Part: removable floor for a household oven that cleans itself at about 450 °C.

The cavity floor has an opening 480 mm wide and 435 mm deep over the heating element, whose tube lies 8 mm below floor level. Your part closes the opening, catches spills and comes out through the door when the element is changed.

Datum: the opening's centre, at floor level. Four 3.2 mm pilot holes for 4.2 mm tapping screws lie 252 mm to either side, 142.5 mm in front of the centre and 127.5 mm behind it. The side walls are 317 mm from the centre. The rear wall is 242 mm behind it, and the door opening 241 mm in front. Shelf rails leave 580 mm clear between them, and the lowest hangs 19 mm above the floor. Food acids and sugar will burn onto it. We make 3,000 ranges a year, with one floor each.

Burnt sugar and 450 °C call for vitreous enamel, so the tray is 1 mm DC01 steel, cut, folded and then enamelled.

At 530 × 459 mm it overlaps the opening by 25 mm at each side and 12 mm at front and back. It still passes between rails 580 mm apart. The rim is 8 mm high: it holds a spill, yet stays below the lowest rail.

The four rims end 3 mm short of the corners, so nothing has to be welded. A large spill can seep out there, but the corners lie outside the opening, so it lands on the cavity floor and not on the element. Four 4.8 mm holes clear the tapping screws.

CAD program (CadQuery, mm):

```python
"""Oven floor. The brief's datum, the opening's centre at floor level, lies at (0, 242.5, 229) here; y runs to the rear and z up."""

import cadquery as cq

SHEET = 1
BEND = 1
CLEAR = 4.8
FLOOR_Z = 229
WELL_X = 240
WELL_Y = (25, 460)


def folded(section, along, length, t, low, high, top, both=False):
    """Sheet metal: a bent section in a plane, drawn along the outside of its bends and extruded over a length."""
    r = BEND * t
    return (
        section.polyline([
            (low, top), (low, FLOOR_Z), (high, FLOOR_Z), (high, top),
            (high - t, top), (high - t, FLOOR_Z + t), (low + t, FLOOR_Z + t), (low + t, top),
        ])
        .close()
        .extrude(length, both=both)
        # inside, then outside
        .edges(along).edges("<<Z[1]").fillet(r)
        .edges(along).edges("<Z").fillet(r + t)
    )


x, front, rear, top, gap = WELL_X + 25, WELL_Y[0] - 12, WELL_Y[1] + 12, FLOOR_Z + 8, 3 * SHEET

lengthwise = folded(cq.Workplane("YZ"), "|X", x - gap, SHEET, front, rear, top, both=True)
crosswise = folded(
    cq.Workplane("XZ", origin=(0, rear - gap, 0)), "|Y", rear - front - 2 * gap, SHEET, -x, x, top
)
screws = (
    cq.Workplane("XY", origin=(0, 0, FLOOR_Z + SHEET))
    .pushPoints([(side * (WELL_X + 12), y) for side in (-1, 1) for y in (100, 370)])
    .circle(CLEAR / 2)
    .extrude(-5)
)

floor = lengthwise.union(crosswise).cut(screws)

result = floor
```
